The core sits on a servo motor's shaft and carries its magnets. The shaft is Ø8.97 with a flat 4 mm from its axis. Over the front 6 mm of the core's seat it has a straight knurl of Ø9.08, and a Ø11 collar stops the core there. The core is pushed on from behind.

Ten magnets, each 4.2 wide and 16 long with a flat back, are bonded round it at 36° steps. Their backs lie 6.73 mm from the axis, glue included. One magnet, a north pole, must be centred over the shaft's flat, because a second flat on the shaft's tail, in line with this one, clocks the position sensor. The core also closes the magnetic path between neighbouring poles. Torque peaks at 0.48 N m at speeds up to 5,100 rpm. Plan for 5,000 a year.

Magnets with flat backs want flat seats, so the core is a ten-sided prism, 13.4 across flats and 16 long. Each flat is 4.35 wide for a 4.2 magnet and leaves 0.03 for the glue.

The magnets turn with the core, so its flux hardly changes and it needn't be laminated. Pressing and sintering iron powder gives the ten flats and the flatted bore in one stroke, where milling would take ten cuts and a broach.

The Ø9 bore has its flat 4.03 from the axis, in line with the middle of one outer flat. That clocks the magnets with 0.03 of play on the shaft. The ring is at least 2.2 mm thick between bore and magnets. A chamfer at the bore's front end leads it onto the knurl, which takes the torque.

CAD program (FreeCAD, mm):

```python
"""Rotor core."""

import math

import FreeCAD as App
import Part
from FreeCAD import Vector

FIT = 0.03  # clearance between the bore's flat and the shaft's, added in the bore
SHEET = 0.5
SHEETS = 32
STACK_H = SHEET * SHEETS
POLES, CORE_W, CORE_BORE, CORE_EDGE = 10, 13.4, 9, 0.3
CORE_FLAT = 4


def flatted(d, flat):
    """A round with one flat, toward +x."""
    r = d / 2
    y = math.sqrt(r**2 - flat**2)
    top, bottom = Vector(flat, y, 0), Vector(flat, -y, 0)
    arc = Part.Arc(top, Vector(-r, 0, 0), bottom).toShape()
    line = Part.LineSegment(bottom, top).toShape()
    return Part.Face(Part.Wire([arc, line]))


def core_outline():
    r = CORE_W / 2 / math.cos(math.pi / POLES)
    angles = [(2 * i + 1) * math.pi / POLES for i in range(POLES)]
    points = [Vector(r * math.cos(a), r * math.sin(a), 0) for a in angles]
    return Part.Face(Part.makePolygon(points + points[:1]))


core = core_outline().extrude(Vector(0, 0, STACK_H))
core = core.cut(flatted(CORE_BORE, CORE_FLAT + FIT).extrude(Vector(0, 0, STACK_H)))
edge_h = CORE_BORE / 2 - CORE_FLAT + 2 * CORE_EDGE
core = core.cut(
    Part.makeCone(CORE_FLAT - CORE_EDGE, CORE_BORE / 2 + CORE_EDGE, edge_h, Vector(0, 0, STACK_H - edge_h))
)

result = core
Part.show(result)
```
